Inside a hollow robot arm an 18 mm cable harness must be held at each end of the arm, where no hand or spanner can reach, so the holder is clipped to the harness outside and drawn in with it. Two M6 x 20 screws come from outside through 15 mm of iron, 74 mm apart, and end at two round pads of 18 mm diameter on which the holder seats, with the arm's wall at least 3 mm behind the pads' faces. The harness crosses midway between the screws in a standard rubber-lined clip with a 12 mm band, whose M5 x 8 screw sits 16.5 mm to the side of the cable's centre and clamps 1.8 mm of band; 800 holders are used a year.

Since nobody can hold a nut in there, the holder itself must carry the threads. I make it a flat bar of 4.76 mm mild steel, laser-cut, tapped and zinc plated. That thickness gives nearly five turns of M6 and six of M5, enough for a cable clip.

- Two M6 threads lie 74 mm apart. The screws reach 5 mm past the iron, so they fill the thread.
- One M5 thread is 16.5 mm from the middle, which puts the harness midway between the pads.
- The clip's screw comes out 1.4 mm behind the bar, inside the 3 mm that is free there.
- The bar is 86 x 14 mm. It is kept narrow and its corners are rounded to 6.5 mm, so that it follows the harness through the arm's mouth without catching.

Pulling the two outside screws tight draws the bar onto its pads.

The part in CadQuery (millimetres):

```python
"""Harness bar."""

import cadquery as cq

TAPPED_PLATE = 4.76
HARNESS_D = 18  # eight leads and an earth core in a jacket
P_CLIPS = {6: (11.5, 4, 275), 9: (13, 5.03, 283), 12: (13.5, 5.93, 289), 18: (16.5, 7.5, 296), 28: (22, 9.6, 305)}  # by cable: from it to the screw, whose head must pass the loop, and the rubber's straight run and arc
TIE_GAP = 74
HARNESS_BAR = (86, 14)
HARNESS_CLIP_SCREW = 5  # tapped
TIE_SCREW = 6  # tapped

result = (
    cq.Workplane("XY")
    .rect(*HARNESS_BAR)
    .extrude(TAPPED_PLATE)
    .edges("|Z")
    .fillet(6.5)
    .faces(">Z")
    .workplane(origin=(0, 0, 0))
    .pushPoints([(-TIE_GAP / 2, 0), (TIE_GAP / 2, 0)])
    .hole(TIE_SCREW)
    .faces(">Z")
    .workplane(origin=(0, 0, 0))
    .pushPoints([(P_CLIPS[HARNESS_D][0], 0)])
    .hole(HARNESS_CLIP_SCREW)
)
```
